A wire EDM's splash guard closes in front with two hinged doors. Design the left one, seen from outside.

Datum: the line where the doors meet, at the height of the gutter's rim, in the guard's front plane.

- The hinge axis is 625 mm to the left and 1.5 mm in front. Two steel leaves, 3 mm thick, reach 20 mm from it toward the door. They are 27 mm high and start at heights of 76 and 273 mm.
- A post's face stands 630.5 mm to the left.
- The other door starts 1.5 mm to the right; its top is at 328 mm.
- A latch channel, 16.4 mm wide inside, drops over both tops.
- A stop plate stands 15 mm behind the front plane, up to a height of 45 mm. Its pot magnet, 25 mm to the left and 29 mm up, ends 2 mm behind the plane and has to hold the door.
- The door carries a switch magnet, 12 mm in diameter and 10 mm long, inside at 95 mm left and 29 mm up.
- It swings 180° over the rim, pulled by hand with up to 100 N, and is splashed with water-based fluid.
- 50 a year.

The pot magnet needs a steel skin, so the door is DC01 sheet, 1.52 mm thick, laser cut, bent and painted. No tool is needed for 50 a year.

The panel is 618 mm wide and runs from 12 to 328 mm in height. That leaves 11 mm to the post, 3 mm to the other door and 12 mm over the rim for the swing. All four edges are bent back by 15 mm. These flanges stiffen the panel, meet the stop plate, and fill the latch channel with 1.4 mm of play. They stop short of the corners, so the bends don't run into each other.

The hinge leaves overlap the front face by 14.5 mm, which is enough to weld them on. Two 5.5 mm holes, 100 mm apart, take a bow handle. They are centred 169 mm from the meeting line, so the hand pulls 600 / 456 = 1.3 times the magnet's force. The switch magnet is glued to the flat inside.

The part in build123d (millimetres):

```python
"""Near door."""

from dataclasses import dataclass
from functools import cache
from itertools import count, pairwise
from typing import NamedTuple
from build123d import *

SHEET = 1.52
SNUG = 0.02
BED_PAD = 380
SADDLE_X = 285
Y_RAIL_PAD = 150
TABLE_Y = 40
GUTTER_TOP = 158
GUARD_X = (-390, 458)
GUARD_L = 1360
GUARD_H = 328
GUARD_POST = 20
FAR_RETURN = 100
DOOR_FOOT = 12
DOOR_T = 15
DOOR_SPLIT = -28
DOOR_GAP = 3
HINGE_GAP = 11
HANDLE_AT = (-197, 252)
HANDLE_SPAN = 100


class RailSize(NamedTuple):
    """A profile rail with its square block."""
    width: float
    height: float
    pitch: float
    screw: tuple  # thread, length
    hole: tuple  # diameter, counterbore, its depth
    top: float
    block: tuple  # length, width, gap under it
    pattern: tuple  # along, across, thread, depth
    buffer: tuple  # diameter, height, stud

    def port(self):
        return self.block[0] / 2, 0, (self.height + self.top - 1) / 2


RAIL_30 = RailSize(28, 26, 80, (8, 30), (9, 14, 12), 45, (97, 60, 6), (40, 40, 8, 12), (20, 20, 8))
PITCH = {3: 0.5, 4: 0.7, 5: 0.8, 6: 1, 8: 1.25, 10: 1.5, 12: 1.75, 16: 2, 20: 2.5}
CLEARANCE = {3: 3.4, 4: 4.5, 5: 5.5, 6: 6.6, 8: 9, 10: 11, 12: 13.5, 16: 17.5}
COUNTERBORE = {3: 6.5, 4: 8, 5: 10, 6: 11, 8: 15, 10: 18, 12: 20}
CAP_HEAD = {3: (5.5, 2.5), 4: (7, 3), 5: (8.5, 4), 6: (10, 5), 8: (13, 6), 10: (16, 8), 12: (18, 10), 16: (24, 14)}  # diameter, key
BUTTON_HEAD = {3: (5.7, 2), 4: (7.6, 2.5), 5: (9.5, 3)}
HEX_HEAD = {8: (13, 5.3), 10: (16, 6.4), 12: (18, 7.5)}  # across flats, height
CAP = "ISO4762"
BUTTON = "ISO7380"
HEX = "ISO4017"
GRUB = "ISO4026"
DOWEL = "ISO2338"
CUT = Mode.SUBTRACT
RIGHT = (1, 0, 0)
LEFT = (-1, 0, 0)
BACK = (0, 1, 0)
UP = (0, 0, 1)
ACROSS = {"x": (Plane.YZ, RIGHT), "y": (Plane.XZ, BACK), "z": (Plane.XY, UP)}


def wide(size, middle=0):
    return middle - size / 2, middle + size / 2


def grid(xs, ys, zs):
    """All points with these coordinates; a single number stands for itself."""
    xs, ys, zs = (v if isinstance(v, (tuple, list)) else (v,) for v in (xs, ys, zs))
    return [(x, y, z) for x in xs for y in ys for z in zs]


def heading(frame, way):
    return [round(v, 6) for v in (frame * Pos(way)).position - frame.position]


def facing(frame, point, out):
    """A frame on a face, with +z out of it."""
    return frame * Location(Plane(point, z_dir=out))


def outline(points):
    """A closed sketch; a third number rounds that corner."""
    with BuildSketch() as sketch:
        Polygon(*[p[:2] for p in points], align=None)
        for radius in sorted({p[2] for p in points if len(p) > 2}):
            fillet([sketch.vertices().sort_by_distance((*p[:2], 0))[0] for p in points if p[2:] == (radius,)], radius)
    return sketch.sketch


def push(axis, sketch, span, mode=Mode.ADD):
    """Extrudes a sketch over a span of an axis. Its coordinates are y, z across x; x, z across y; x, y across z."""
    plane, way = ACROSS[axis]
    extrude(Pos(Vector(way) * min(span)) * (plane * sketch), abs(span[1] - span[0]), dir=way, mode=mode)


def prism(axis, points, span, mode=Mode.ADD):
    push(axis, outline(points), span, mode)


def hexagon(axis, flats, span, mode=Mode.ADD):
    with BuildSketch() as sketch:
        RegularPolygon(flats / 2, 6, major_radius=False)
    push(axis, sketch.sketch, span, mode)


def turned(axis, profile, mode=Mode.ADD):
    """Revolves a profile of (radius, place along the axis) points."""
    plane, about = {"x": (Plane.YX, Axis.X), "y": (Plane.XY, Axis.Y), "z": (Plane.XZ, Axis.Z)}[axis]
    revolve(plane * outline(profile), about, mode=mode)


def stepped(axis, start, steps, lead_in=0.5):
    """A shaft of (diameter, end) steps, with both ends chamfered."""
    profile = []
    for diameter, end in steps:
        profile += [(diameter / 2, start), (diameter / 2, end)]
        start = end
    (r0, first), *middle, (r1, last) = profile
    turned(axis, [(0, first), (r0 - lead_in, first), (r0, first + lead_in), *middle, (r1, last - lead_in), (r1 - lead_in, last), (0, last)])


def folded(axis, path, span, t=SHEET):
    """Sheet bent along a path, with the metal to the path's left and an inside radius of one thickness."""
    ways = [(Vector(b) - Vector(a)).normalized() for a, b in pairwise(path)]
    face, back = [], []
    for point, before, after in zip(path, ways[:1] + ways, ways + ways[-1:]):
        mitre = Vector(UP).cross(before + after) * (t / (1 + before.dot(after)))
        turn = round(before.cross(after).Z, 6)
        radii = ((), ()) if not turn else ((2 * t,), (t,)) if turn > 0 else ((t,), (2 * t,))
        face.append((*point, *radii[0]))
        back.append((point[0] + mitre.X, point[1] + mitre.Y, *radii[1]))
    prism(axis, face + back[::-1], span)


@cache
def screw(standard, d, length):
    with BuildPart() as part:
        turned("z", [(0, -length), (d / 2 - 0.4, -length), (d / 2, 0.4 - length), (d / 2, 0), (0, 0)])
        if standard == CAP:
            head, key = CAP_HEAD[d]
            turned("z", [(0, 0), (head / 2, 0), (head / 2, 0.9 * d), (0.45 * head, d), (0, d)])
            hexagon("z", key, (0.45 * d, d), CUT)
        elif standard == BUTTON:
            head, key = BUTTON_HEAD[d]
            turned("z", [(0, 0), (head / 2, 0), (head / 2, 0.15 * d), (0.27 * head, 0.55 * d, 0.4 * d), (0, 0.55 * d)])
            hexagon("z", key, (0.2 * d, d), CUT)
        elif standard == HEX:
            hexagon("z", HEX_HEAD[d][0], (0, HEX_HEAD[d][1]))
        elif standard == GRUB:
            hexagon("z", d / 2, (-0.45 * d, 0), CUT)
    return part.part


@cache
def plain_pin(d, length, lead_in):
    with BuildPart() as part:
        stepped("z", 0, [(d, length)], lead_in)
    return part.part


def copies(name, count, first=1):
    return [f"{name}-{k}" for k in range(first, first + count)]


def put(names, way=UP, travel=100):
    """A step of the assembly."""
    return {"put": [names] if isinstance(names, str) else names, "from": list(way), "travel": travel}


@dataclass
class Screws:
    """Like screws or dowels at the same points of each frame. They come from `out`, pass `grip` before their thread, and lie `sink` deep.
    Those in a pocket leave it by the move `then`."""
    name: str
    standard: str
    d: int
    length: int
    grip: float
    frames: list
    points: list
    out: tuple
    sink: float = 0
    then: tuple = ()
    pitch: float = 0

    def __post_init__(self):
        self.pitch = self.pitch or PITCH[self.d]

    def seats(self, piece=Location()):
        """Where the heads bear, seen from a piece's frame."""
        return [piece.inverse() * facing(frame, point, self.out) for frame in self.frames for point in self.points]

    def placed(self):
        if self.standard == DOWEL:
            return [seat * Pos(0, 0, -self.length) * plain_pin(self.d, self.length, self.d / 10) for seat in self.seats()]
        return [seat * screw(self.standard, self.d, self.length) for seat in self.seats()]

    def names(self, frame=None):
        each = len(self.points)
        return copies(self.name, each * len(self.frames)) if frame is None else copies(self.name, each, frame * each + 1)

    def step(self, frame=None, beyond=1):
        at, travel = self.frames[frame or 0], self.length + self.sink + beyond
        if self.then:
            return {"put": self.names(frame), "path": [heading(at, Vector(self.out) * travel), heading(at, self.then)]}
        return put(self.names(frame), heading(at, self.out), travel)

    def steps(self):
        return [self.step(frame) for frame in range(len(self.frames))]


def cut_holes(holes):
    """Cuts holes of (mouth, diameter, depth) as one feature."""
    add([mouth * Solid.make_cylinder(d / 2, depth, -Plane.XY) for mouth, d, depth in holes if depth], mode=CUT)


def drill(piece, *groups):
    """Clearance holes and counterbores in the piece that stands at this frame."""
    seats = [(group, seat) for group in groups for seat in group.seats(piece)]
    cut_holes([*((seat, group.d + SNUG if group.standard == DOWEL else CLEARANCE[group.d], group.grip) for group, seat in seats),
               *((seat * Pos(0, 0, group.sink), COUNTERBORE[group.d], group.sink) for group, seat in seats if group.sink)])


SADDLE = Pos(SADDLE_X, 0, BED_PAD + RAIL_30.top)
TABLE = SADDLE * Pos(0, TABLE_Y, Y_RAIL_PAD + RAIL_30.top)
GUARD = TABLE * Pos(0, 0, GUTTER_TOP)
HINGE_Y = (SHEET + GUARD_POST + HINGE_GAP / 2 - GUARD_L / 2, GUARD_L / 2 - FAR_RETURN - HINGE_GAP / 2)
DOORS = GUARD * Pos(GUARD_X[1], DOOR_SPLIT, 0)
HANDLE = GUARD * Pos(GUARD_X[1], *HANDLE_AT)
HANDLE_SCREWS = Screws("Handle screw", BUTTON, 5, 12, SHEET, [HANDLE], grid(-SHEET, wide(HANDLE_SPAN), 0), LEFT)
edges = (HINGE_Y[0] + HINGE_GAP / 2 - DOOR_SPLIT, -DOOR_GAP / 2)

bend = 2 * SHEET
with BuildPart() as part:
    folded("y", [(-DOOR_T, DOOR_FOOT), (0, DOOR_FOOT), (0, GUARD_H), (-DOOR_T, GUARD_H)], (edges[0] + bend, edges[1] - bend))
    folded("z", [(-DOOR_T, edges[0]), (0, edges[0]), (0, edges[1]), (-DOOR_T, edges[1])], (DOOR_FOOT + bend, GUARD_H - bend))
    drill(DOORS, HANDLE_SCREWS)

result = part.part
```
